- Blade for a two-bladed drone propeller that turns anticlockwise from above. Two of the four rotors use it: 6,000 a year.
- Datum: the blade's pivot, 33 mm from the rotor's axis; x outward. The disc is 990 mm across.
- Hub: a gap of 11.5 mm, which also holds a 0.5 mm shim and a 0.3 mm wave washer. The blade folds back about 140 degrees each way.
- Inlays to be held: a bush, 13 mm outside and 10.5 high, and a perforated steel lug 1.5 mm thick. The lug is 26 mm round at the bush and tapers to 8 mm wide at x = 68; it may be turned a few degrees.
- 49 N of lift in hover at 2,900 rpm; 102 N at 4,200, the most.
- Rain, grit, crop chemicals, 40 °C.
- The moulding shop runs glass-filled but no carbon-filled grades.

With carbon-filled grades ruled out, the blade is PA6-GF30 and gets its stiffness from thickness. It stays about 5.5 mm thick from 171 to 360 mm radius, up to 12 percent of the chord, against flutter. That limit still needs a test.

Seen from above, the chord is 71 mm at 171 mm radius and 17.5 at the tip. The twist gives a pitch near 300 mm along most of the span: 2π x 171 x 20/71 = 303. Both edges end in a land, 1 mm thick on the outer blade, which fills and survives grit.

The root is a disc, 32 mm across and 10.5 thick, to fit the hub's gap with shim and washer. Solid nylon that thick would sink, but the steel lug splits it into walls below 5 mm. The lug is turned 3.5 degrees toward the leading edge, where the blade is thickest. At 4,200 rpm about 130 g, centred 0.23 m out, pulls some 6 kN, which the nylon passes to the lug through its holes. A flat on the root takes the gate.

The part in CadQuery (millimetres):

```python
"""Blade CCW."""

import cadquery as cq

BLADE_X = 33
BLADE_ROOT = 10.5
BLADE_ROWS = [  # radius, leading edge (y, z), trailing edge (y, z), thickness: kept up to 12% of the chord toward the tip, so that the blade is stiff in twist and doesn't flutter
    (41, 13, 0, -13, 0, 10.2), (60, 14.5, 1, -19, -2, 8.6), (90, 19, 3, -30, -8.6, 6.6), (126, 24, 6, -41, -12.5, 5.6), (171, 25, 7, -46, -13, 5.5), (230, 25, 7, -38, -7, 5.5),
    (290, 24, 5.5, -30, -4, 5.5), (360, 21, 3.5, -25, -2.5, 5.4), (420, 18.5, 2.4, -21.5, -2, 4.6), (455, 16, 1.8, -18.5, -1.7, 3.4), (478, 12.5, 1.2, -14, -1.2, 2.4), (495, 8.5, 0.8, -9, -0.8, 1.8)]


def both(half):
    """A whole outline from its right half."""
    return [*half, *((x, -y) for x, y in reversed(half))]


def pairs(points):
    """Each point and its mirror image on the left."""
    return [(p[0], side * p[1], *p[2:]) for p in points for side in (-1, 1)]


CHORD_STEPS, BLADE_EYE = [0, 0.03, 0.1, 0.22, 0.4, 0.6, 0.8, 1], 16
ROOT_SWELL, SWELL, SHANK_END = [0, 0.5, 0.82, 1, 0.96, 0.68, 0.32, 0], [0, 0.55, 0.88, 1, 1, 0.8, 0.4, 0], 100  # the aerofoil is fuller beyond the shank, for stiffness in twist
BLADE_CROWN, BLADE_BUSH = 15.4, (10.08, 13)  # the flat for the gate, and the knurled, PTFE-lined bush in the eye
TANG_Z, TANG_THICK, TANG_EYE, TANG_HOLE, TANG_TURN = -0.5, 1.5, 13, 4, 3.5  # it is turned toward the leading edge, where the blade is thickest
TANG_SIDE, TANG_END = [(16, 10), (30, 9), (44, 6.2), (68, 4)], 3  # half widths along the blade, and the radius of its corners
TANG_HOLES = [*pairs([(x, 4) for x in (14, 21, 28)]), *((x, 0) for x in (35, 42, 49, 56))]


def blade_faces(row, hand):
    """Points on the top and the underside of a cambered aerofoil, with a land at both edges: 6 mm at the root, 1 mm beyond."""
    radius, y0, z0, y1, z1, thick = row
    out = radius - BLADE_ROWS[0][0]
    camber, land, swell = 0.25 * thick * min(out / 60, 1), max(6 - out / 10, 1), ROOT_SWELL if radius < SHANK_END else SWELL
    return [[cq.Vector(radius - BLADE_X, hand * (y0 + (y1 - y0) * s), z0 + (z1 - z0) * s + 4 * camber * s * (1 - s) + way * (land + (thick - land) * k) / 2) for s, k in zip(CHORD_STEPS, swell)] for way in (1, -1)]


def blade_section(row, hand):
    (top, under), run = blade_faces(row, hand), [s**0.7 for s in CHORD_STEPS]
    return cq.Wire.assembleEdges([
        cq.Edge.makeSpline(top, parameters=run),
        cq.Edge.makeLine(top[-1], under[-1]),
        cq.Edge.makeSpline(under, parameters=run),
        cq.Edge.makeLine(under[0], top[0]),
    ])


def tang_plan():
    side = both([(0, TANG_SIDE[0][1] + 1), *TANG_SIDE])[::-1]
    return (
        cq.Sketch()
        .circle(TANG_EYE)
        .polygon([*side, side[0]])
        .clean()
        .vertices(cq.selectors.BoxSelector((1, -20, -1), (70, 20, 1)))
        .fillet(TANG_END)
        .reset()
        .circle(BLADE_BUSH[1] / 2, mode="s")
        .push(TANG_HOLES)
        .circle(TANG_HOLE / 2, mode="s")
        .reset()
    )


def make_blade_tang():
    """A steel lug in the blade's root. It takes the pull at the bush, the nylon locks through its holes, and it leaves walls thin enough to pack solid"""
    return cq.Workplane("XY", origin=(0, 0, TANG_Z)).placeSketch(tang_plan()).extrude(TANG_THICK)


def blade(hand):
    """About its pivot, moulded over tang and bush. The blades span 990 mm, and are paired by weight to 0.3 g."""
    tang = make_blade_tang().rotate((0, 0, 0), (0, 0, 1), hand * TANG_TURN)
    eye = (
        cq.Workplane("XZ")
        .polyline([(0, -BLADE_ROOT / 2), (BLADE_EYE - 0.2, -BLADE_ROOT / 2), (BLADE_EYE, 0), (BLADE_EYE - 0.2, BLADE_ROOT / 2), (0, BLADE_ROOT / 2)])
        .close()
        .revolve(360, (0, 0, 0), (0, 1, 0))
    )
    crown = (
        cq.Workplane("XZ")
        .polyline([(-BLADE_CROWN, 0), (0.1 - BLADE_CROWN, 6), (-20, 6), (-20, -6), (0.1 - BLADE_CROWN, -6)])
        .close()
        .extrude(20, both=True)
    )
    bush = cq.Workplane("XY").circle(BLADE_BUSH[1] / 2).extrude(6, both=True)
    vane = cq.Solid.makeLoft([blade_section(row, hand) for row in BLADE_ROWS])
    return cq.Workplane(obj=vane).union(eye).cut(crown).cut(bush).cut(tang)


result = blade(1)
```
